- Stiffens the joint where a wheel bogie's lengthwise tube, cross tube and pivot sleeve meet. One goes on each side of the lengthwise tube.
- Datum: y forward, z up from the floor.
- Lengthwise tube: 38.1 mm square, z 131 to 169, front end at y −233, running rearward.
- Cross tube: 38.1 mm square, y −266 to −228, z 93 to 131, under it.
- Pivot sleeve: 22.2 mm diameter, axis crosswise at y −277, z 106, against the cross tube's rear face.
- A castor on the lengthwise tube pushes up at y −449, with 410 N in normal use and up to 1,470 N just before the machine tips back.
- The machine's frame begins at y −224 above z 147, and the bogie swings a few degrees below it.
- All neighbours are steel and can be welded. 300 a year.

Three members meet here, but the lengthwise tube touches the cross tube over only 33 mm and passes above the sleeve without touching it. A flat plate on each side can reach all three.

I cut it from 3 mm S235. Its upper part lies on the tube's side from y −313 to −233, ending level with the tube's front so that it stays clear of the frame. The lower edge sits on the cross tube, steps down its rear face and wraps the top and rear of the sleeve. The cut-out has the sleeve's own diameter, so it also places the plate for welding.

The castor's worst moment at the pivot is 1,470 × 172 = 253 N m. Above the sleeve each plate is 40 mm deep. Two of them have a modulus of 2 × 3.04 × 40² / 6 = 1,620 mm³, so they would carry it alone at about 156 MPa, and the tube shares it. The free corners on the tube's side are rounded to 8 mm.

CAD program (CadQuery, mm):

```python
"""Spine gusset."""

import cadquery as cq

T_SIDE = 3.04
TUBE = 38.1
AXLE_Y = -165
CASTOR_H = 128
TAIL_BOSS_H = 3
BOGIE_Y, BOGIE_TOP = AXLE_Y - 82, CASTOR_H + TAIL_BOSS_H  # the axle tube, on which the spine lies
BOGIE_REAR = BOGIE_Y - TUBE / 2
SPINE_FRONT = BOGIE_Y + 14
PIVOT_D = 22.225
PIVOT_Z = 106
PIVOT_Y = BOGIE_REAR - PIVOT_D / 2

top, rear = BOGIE_TOP + 26, PIVOT_Y - 36
toe = PIVOT_Y - PIVOT_D / 2 - 6

plate = (
    cq.Workplane("YZ")
    .polyline([(SPINE_FRONT, BOGIE_TOP), (SPINE_FRONT, top), (rear, top), (rear, BOGIE_TOP), (toe, PIVOT_Z), (PIVOT_Y, PIVOT_Z),
               (BOGIE_REAR, PIVOT_Z + 12), (BOGIE_REAR, BOGIE_TOP)])
    .close()
    .extrude(T_SIDE)
    .edges("|X and (>Z or <Y)")
    .fillet(8)
    .edges(cq.selectors.NearestToPointSelector((T_SIDE / 2, toe, PIVOT_Z)))
    .fillet(2)
)
pivot = cq.Workplane("YZ").center(PIVOT_Y, PIVOT_Z).circle(PIVOT_D / 2).extrude(T_SIDE)

result = plate.cut(pivot)
```
